Design the deck that ties together the frame of a laboratory syringe pump and keeps drips off the wiring below. We need 200 a year.

Measure x from the middle and y from the front plate's front face. That plate's rear face is at y 15 and the rear plate's front face at y 355; each has a groove 2 mm deep and 15.6 mm high for the deck. M5 screws come through the front plate at x -40, 0 and 40, and M4 through the rear plate at x ±40. Side walls stand at x ±60, with M4 screws at y 85, 175 and 265. All these screws lie at the grooves' mid-height.

A 15 mm upright plate stands across the deck at y 240 to 255, its foot 2 mm below the deck's top, held by M4 screws from below at x ±24. Two M8 x 1 switches enter 8 mm from below at (44, 57) and (-44, 227). Cable clips under the deck need M4, 8 mm deep, at (±35, 285) and (35, 130). Plugs of up to 12.4 x 5.4 mm pass up near (48, 324). The front plate can push back with 390 N. Ethanol and acetone drip in front of the upright plate.

The deck has to join four plates at its edges and stay closed where liquid drips. PP resists the solvents, and a flat plate is quick to rout.

I make it 15 mm thick. That fits the end grooves and leaves 5.5 mm of plastic above and below an M4 edge thread. These threads are 14 mm deep, because plastic threads need length. The plate is 120 mm wide and 344 mm long, from groove floor to groove floor. Pushed with 390 N over 120 x 15 mm, its end sees only 0.22 MPa. If the upright plate alone holds it back, the side of that plate's groove, 120 x 2 mm, sees 1.6 MPa, still little beside PP's yield stress of about 30 MPa.

A groove 15.6 mm wide and 2 mm deep locates the upright plate and allows for the sheet's tolerance. The switch and clip holes are blind. The deepest drill goes 12 mm at its full width. Beyond the drills' points, 2 mm stays closed above the clip holes and 1.9 mm above the switch holes. The only open hole is a 26 x 12 mm slot for the plugs, behind the upright plate; the two screw holes lie under that plate's foot. The joints at the walls, the end grooves and that foot are not sealed: the deck stops drips, but a pool can creep through, so switch off and wipe up a spill at once. The edge and blind threads are tapped in jigs.

The model, in build123d:

```python
"""Deck."""

from build123d import *

CORE = {3: 2.5, 4: 3.3, 5: 4.2, 8: 7}  # tap drills
CLEAR = {3: 3.4, 4: 4.5, 5: 5.5}  # clearance drills
EDGE_THREAD = 14  # depth of a thread in a plate's edge
RUN_OUT = {3: 2.5, 4: 2.5, 5: 2.5, 8: 1.5}  # the tap drill goes this much deeper than the thread
HOUSING_DEPTH, HOUSING_PLAY = 2, 0.6  # grooves in which one plate stands in another, with room for the sheet's tolerance
WIDTH = 120  # between the side walls
LENGTH = 365
FRONT_T = 15
DECK_T = 15
BAY_Y, BEARING_PLATE_T = 240, 15  # the upright plate holds the screw's bearing and is the motor bay's front
REAR_T = 10
REAR_Y = LENGTH - REAR_T
DECK_Y0, DECK_Y1 = FRONT_T - HOUSING_DEPTH, REAR_Y + HOUSING_DEPTH
BEARING_PLATE_MID = BAY_Y + BEARING_PLATE_T / 2
DECK_SIDE_Y = (85, 175, 265)
DECK_FRONT_X, DECK_REAR_X = (-40, 0, 40), (-40, 40)
PLATE_SCREW_X = (-24, 24)  # up through the deck
DECK_PLATE_HOLES = [(x, BEARING_PLATE_MID) for x in PLATE_SCREW_X]
PUSHER_Y = 90
PUSHER_T = 20
BUSH_FT = 6
CARRIAGE_T = 30
CARRIAGE_Y = PUSHER_Y + PUSHER_T
CARRIAGE_BACK = CARRIAGE_Y + CARRIAGE_T
BACKWARD = BAY_Y - CARRIAGE_BACK - BUSH_FT  # the pusher's travel back until its rear bushes meet the upright plate
MAGNET_X = 44
DOG_T = 12
FIRST_TRIP = 24  # the front switch's magnet slides on the pusher, whose face it stops between this y and 18 behind it, which suits empty syringes of 1 to 100 mL
FRONT_TRIP, REAR_TRIP = 30, PUSHER_Y + BACKWARD - 3  # as it is set for 10 mL syringes; 3 before the rear stop. The stroke between them is 151
DOG_SET = FRONT_TRIP - FIRST_TRIP
DOG_Y, REAR_MAGNET_Y = CARRIAGE_BACK - DOG_T / 2 - DOG_SET, CARRIAGE_Y + CARRIAGE_T / 2
SW_THREAD = 8
SW_HOLE_DEPTH = 9.5
SW_REACH = 11  # a switch is open while its magnet is within this distance along the travel, give or take 1.7; screwing it in or out trims that
SWITCHES = [(MAGNET_X, DOG_Y + FRONT_TRIP - PUSHER_Y - SW_REACH), (-MAGNET_X, REAR_MAGNET_Y + REAR_TRIP - PUSHER_Y + SW_REACH)]
LOOM_SLOT, LOOM_SLOT_L, LOOM_SLOT_W = (48, 324), 26, 12  # inside the motor bay; the plugs of motor and amplifier and the earth tag pass through it
CLIP_HX = 9
CLIP_THREAD = 9.5
CLIPS = [(1, 130), (1, 285), (-1, 285)]  # side, y
CLIP_HOLES = [(side * (MAGNET_X - CLIP_HX), y) for side, y in CLIPS]
DOWN = (Align.CENTER, Align.CENTER, Align.MAX)


def facing(point, way):
    """A place whose z points out of the work."""
    return Plane(origin=point, z_dir=way).location


def on_face(points, z):
    """Places on a plate's upper face."""
    return [Pos(x, y, z) for x, y in points]


def on_back(points):
    """Places on a plate's lower face."""
    return [facing((x, y, 0), (0, 0, -1)) for x, y in points]


def on_sides(width, along, z):
    """Places on a plate's left and right edges."""
    return [facing((s * width / 2, y, z), (s, 0, 0)) for s in (-1, 1) for y in along]


def on_end(y, way, across, z):
    """Places on the edge at y, which looks along way."""
    return [facing((x, y, z), (0, way, 0)) for x in across]


def holes(places, d, depth):
    with Locations(*places):
        Cylinder(d / 2, depth, align=DOWN, mode=Mode.SUBTRACT)


def blind_threads(places, m, depth=EDGE_THREAD):
    holes(places, m, depth)
    holes(places, CORE[m], depth + RUN_OUT[m])


def slots(points, length, width, t):
    """Through slots along y."""
    with BuildSketch() as sketch:
        with Locations(*points):
            SlotOverall(length, width, rotation=90)
    extrude(sketch.sketch, amount=t, mode=Mode.SUBTRACT)


def housing(middle, t, z):
    """A groove right across the face at z, for a plate t thick."""
    with Locations((0, middle, z)):
        Box(WIDTH, t + HOUSING_PLAY, 2 * HOUSING_DEPTH, mode=Mode.SUBTRACT)


def blank(width, y0, y1):
    with Locations((0, (y0 + y1) / 2)):
        Rectangle(width, y1 - y0)


DECK_EDGES = on_sides(WIDTH, DECK_SIDE_Y, DECK_T / 2) + on_end(DECK_Y1, 1, DECK_REAR_X, DECK_T / 2)
DECK_FRONT_EDGE = on_end(DECK_Y0, -1, DECK_FRONT_X, DECK_T / 2)

with BuildPart() as deck:
    with BuildSketch():
        blank(WIDTH, DECK_Y0, DECK_Y1)
    extrude(amount=DECK_T)
    housing(BEARING_PLATE_MID, BEARING_PLATE_T, DECK_T)
    holes(on_face(DECK_PLATE_HOLES, DECK_T), CLEAR[4], DECK_T)
    slots([LOOM_SLOT], LOOM_SLOT_L, LOOM_SLOT_W, DECK_T)
    blind_threads(on_back(CLIP_HOLES), 4, CLIP_THREAD)
    blind_threads(on_back(SWITCHES), SW_THREAD, SW_HOLE_DEPTH)
    blind_threads(DECK_EDGES, 4)
    blind_threads(DECK_FRONT_EDGE, 5)

result = deck.part
```
